- Lifts one corner of a toy quadcopter; turns clockwise seen from above.
- Heights count from the motor's top face.
- Motor shaft: 1 mm across, plain, standing 7 mm up.
- A fixed cap round the shaft reaches z 1, and its arm z 1.2 near the duct. The propeller must not rub on them.
- The duct is 47 mm across from z −0.9 to 6.1 and widens above. The guard's crest is at z 10.1; the blades stay below it.
- Lift: 0.27 N at 33,400 rpm, from 1.1 mN m.
- A child's parent replaces it by hand, without tools.
- It should hardly show against a white body.
- Yearly need: 200,000.

Speed and cheap replacement settle this piece. Clarified PP is light and tough in a crash, and nearly invisible. It is injection moulded.

Three blades reach a radius of 21.9 mm and leave about 1.6 mm to the duct. They are widest, 8.2 mm, at a radius of 14 mm. Their angle falls from 30° near the hub to 8.5° at the tip, because the tip moves faster through the same air.

A blade weighs about 0.085 g with its centre 12.6 mm out. At 33,400 rpm it pulls with 13 N on 2.4 mm² at the hub, or 5.5 MPa. Bending from lift adds a similar amount, still well below PP's yield of about 30 MPa.

Three flats on a 0.93 mm circle crush onto the 1 mm shaft, so the hub grips yet pulls off by hand. The bore is 5.3 mm deep and ends on the shaft's tip. That sets a 0.7 mm gap above the cap every time.

The other two corners carry this part's mirror image, which fits the same shaft but would push this corner down and tip the quadcopter over at take-off. Without a mark a parent could easily mix up the two. So every blade has a letter A on top, 3 mm tall and raised by 0.15 mm, at a radius of 9 mm; one on each blade keeps the balance. The designer of the mirrored propeller is asked for a B of the same size in the same place. The parent then matches the letter on the propeller diagonally across.

The part in build123d (millimetres):

```python
"""Propeller A. Here z 0 is the hub's foot, 1.7 above the motor's top face."""

import functools
import math
from build123d import *

CAP_WALL = 1
SHAFT_OUT = 7
HUB_D, HUB_FOOT_D, HUB_H, HUB_GAP = 4, 3.5, 8.5, 0.7
HUB_BAND = (1.9, 4.8)  # the blades grow from here
HUB_BORE, HUB_GRIP = 1.15, 0.93  # three crush flats grip the 1 mm shaft, and let go at a hand's pull
HUB_BORE_DEPTH = SHAFT_OUT - CAP_WALL - HUB_GAP  # pushed home, the hub keeps its gap
BLADES = 3
BLADE_Z, BLADE_T, BLADE_EDGE, CAMBER = 3.3, 0.8, 0.45, 0.05
BLADE = [(1.2, 2.4, 34), (4.5, 4, 30), (9, 6.6, 21), (14, 8.2, 14), (18.5, 7.4, 10.5), (21, 5, 9), (21.9, 2.6, 8.5)]  # radius, width in plan, angle
LETTER_AT, LETTER_RISE = 9, 0.15  # radius of its middle, and how far it stands up from the blade
LETTER_A = [[(-1.3, -1.5), (-0.75, -1.5), (0, 0.75), (0.75, -1.5), (1.3, -1.5), (0.3, 1.5), (-0.3, 1.5)], [(-0.7, -0.75), (0.7, -0.75), (0.7, -0.25), (-0.7, -0.25)]]  # legs and bar
UP = (Align.CENTER, Align.CENTER, Align.MIN)


def blade_line(row, hand, t):
    """The point of a blade's mean line at t, from -1 at the trailing edge to 1 at the leading edge."""
    radius, width, angle = row
    return -hand * t * width / 2, BLADE_Z + t * width / 2 * math.tan(math.radians(angle)) + CAMBER * width * (1 - t * t)


def propeller(hand, letter):
    """hand: 1 turns clockwise from above, -1 the other way. letter: the strokes that tell the two apart."""
    with BuildPart() as blade:
        for row in BLADE:
            thick = BLADE_T / math.cos(math.radians(row[2]))
            back, face = ([(y, z + side * (BLADE_EDGE + (thick - BLADE_EDGE) * (1 - t ** 4)) / 2) for t in (-1, -0.6, 0, 0.6, 1) for y, z in [blade_line(row, hand, t)]] for side in (1, -1))
            with BuildSketch(Plane.YZ.offset(row[0])):
                with BuildLine():
                    Spline(*back)
                    Line(back[-1], face[-1])
                    Spline(*face[::-1])
                    Line(face[0], back[0])
                make_face()
        loft()
        with BuildPart():  # the letter is cut from a lifted copy of the blade, so it follows the twist
            with BuildSketch(Plane.XY):
                with Locations((LETTER_AT, 0)):
                    for stroke in letter:
                        Polygon(*stroke, align=None)
            extrude(amount=HUB_H)
            add(Pos(0, 0, LETTER_RISE) * blade.part, mode=Mode.INTERSECT)
    with BuildPart() as prop:
        with BuildSketch(Plane.XZ) as hub:
            Polygon((0, 0), (HUB_FOOT_D / 2, 0), (HUB_D / 2, HUB_BAND[0]), (HUB_D / 2, HUB_BAND[1]), (HUB_D / 2 - 0.08, HUB_H), (0, HUB_H), align=None)
            fillet(hub.vertices().group_by(Axis.Y)[-1].sort_by(Axis.X)[-1], 1.5)
        revolve(axis=Axis.Z)
        with PolarLocations(0, BLADES):
            add(blade.part)
        with BuildSketch():
            Circle(HUB_BORE / 2)
            RegularPolygon(HUB_GRIP / 2, 3, major_radius=False, mode=Mode.INTERSECT)
        extrude(amount=HUB_BORE_DEPTH, mode=Mode.SUBTRACT)
        Cone(HUB_BORE / 2 + 0.2, HUB_GRIP / 2 - 0.05, 0.6, align=UP, mode=Mode.SUBTRACT)
    return prop.part


@functools.cache
def make_propeller_a():
    return propeller(1, LETTER_A)


result = make_propeller_a()
```
